Along each side of a welding cart stand five upright tubes, 19.05 across. A rail joins them low down and meets pallet trucks before they reach the deck.

- Uprights at 0, 167, 334, 501 and 668, counted from the front one. Their outer sides lie in one plane, and the rail lies against them.
- Rail axis 231 above the floor.
- Knock: 500 N from the side, anywhere between two uprights.
- At most 60 outward from the uprights.
- People walk behind the cart, so no tube end may point at them. The uprights are 19.05 × 1.6 steel tube, with push-in plugs in their open ends.
- 400 a year; left and right should be the same part if possible.

Tube of 19.05 × 1.6 in S235 matches the uprights, to which it is welded, and takes the same plugs. Halfway between two uprights, 500 N gives at most 500 × 167 / 4 = 21 N m. The tube's section modulus is 353 mm³, so the stress is 59 MPa, a quarter of yield.

The rail starts 10 ahead of the first upright's axis, flush with that tube's front. At the rear it turns down, so its open end faces the floor and not someone's shin. The turned leg's axis lies 19 behind the last upright, and its end is 66 below the rail.

That takes one bend, of 38 radius or twice the tube's diameter, on an ordinary tube bender. The part lies in one plane, so the same piece fits both sides of the cart.

CAD program (build123d, mm):

```python
"""Low rail. x runs toward the rear, with the first upright's axis at x = 166; y points up from the rail's axis."""

from build123d import *

TUBE_D, TUBE_WALL = 19.05, 1.6
LOW_RAIL_YS = (156, 853)
LOW_RAIL_DROP = 66
HOOK_R = 38
CUT = Mode.SUBTRACT
LOW_RAIL_PATH = [(LOW_RAIL_YS[0], 0, 0), (LOW_RAIL_YS[1], 0, 0), (LOW_RAIL_YS[1], -LOW_RAIL_DROP, 0)]
points = LOW_RAIL_PATH
radius = HOOK_R

with BuildPart() as tube:
    with BuildLine() as path:
        FilletPolyline(*points, radius=radius)
    with BuildSketch(Plane(Vector(points[0]), z_dir=Vector(points[1]) - Vector(points[0]))):
        Circle(TUBE_D / 2)
        Circle(TUBE_D / 2 - TUBE_WALL, mode=CUT)
    sweep(path=path.line)

result = tube.part
```
